- Top of a loose cover that keeps etchant spray off a pair of squeeze rollers, which wipe circuit boards. The operator should see the rollers through it.
- Measured from the chamber wall, from the cabinet's front (y), and from the tops of two rails.
- It rests on the rails, each 10 mm wide, centred at y 61 and 267.
- An upright PVC plate 3 mm thick stands on it along the wall. A strip on the wall laps that plate's top edge and stops it after 4 mm of lift. A PVC curtain 5 mm thick, y 25–280, hangs along its inner edge, from 10 mm above the rails to 18 mm below.
- The upper roller's axis lies 16.5 mm from the wall and 35.5 mm below the rail tops. Its gear, 36.6 mm across, is at y 31–41 and meshes with a like one 31.5 mm below.
- That roller rises up to 2 mm over a board. The cover must stop it from climbing out.
- Ferric chloride, up to 40 °C. 120 a year, two per machine.

A flat plate across the rails can shield the rollers and limit their rise at once. Clear PVC lets the operator watch the boards being wiped, stands the etchant, and cements to the other two plates of the cover. It is a plain rectangle routed from 5 mm sheet, which gives the curtain an edge to be cemented to.

The width follows from the gear, the widest thing underneath. It reaches 16.5 + 18.3 = 34.8 mm from the wall, so at 37 mm the curtain hangs 2.2 mm clear of it.

The plate is 255 mm long, like the curtain, and its front end reaches 6 mm past the gear.

Lying on the rails, its underside leaves the gear 35.5 − 18.3 = 17.2 mm to rise. A 2 mm board therefore never lifts the roller against the cover, yet the roller cannot climb out while the cover lies on the rails. The cover is loose: the strip on the wall stops its upright plate after 4 mm, but its inner edge can swing up. The gears cannot push the roller as far as the cover, since their teeth part after 36.6 − 31.5 = 5.1 mm.

The part in FreeCAD (millimetres):

```python
"""Splash roof. x runs from the chamber wall and z up from the rail tops; y = 0 is the plate's front end, 25 mm from the cabinet's front."""

import FreeCAD as App
import Part
from FreeCAD import Vector

THIN = 5
CURTAIN_X = 37
SPLASH_Y = (25, 280)

result = Part.makeBox(CURTAIN_X, SPLASH_Y[1] - SPLASH_Y[0], THIN)
Part.show(result)
```
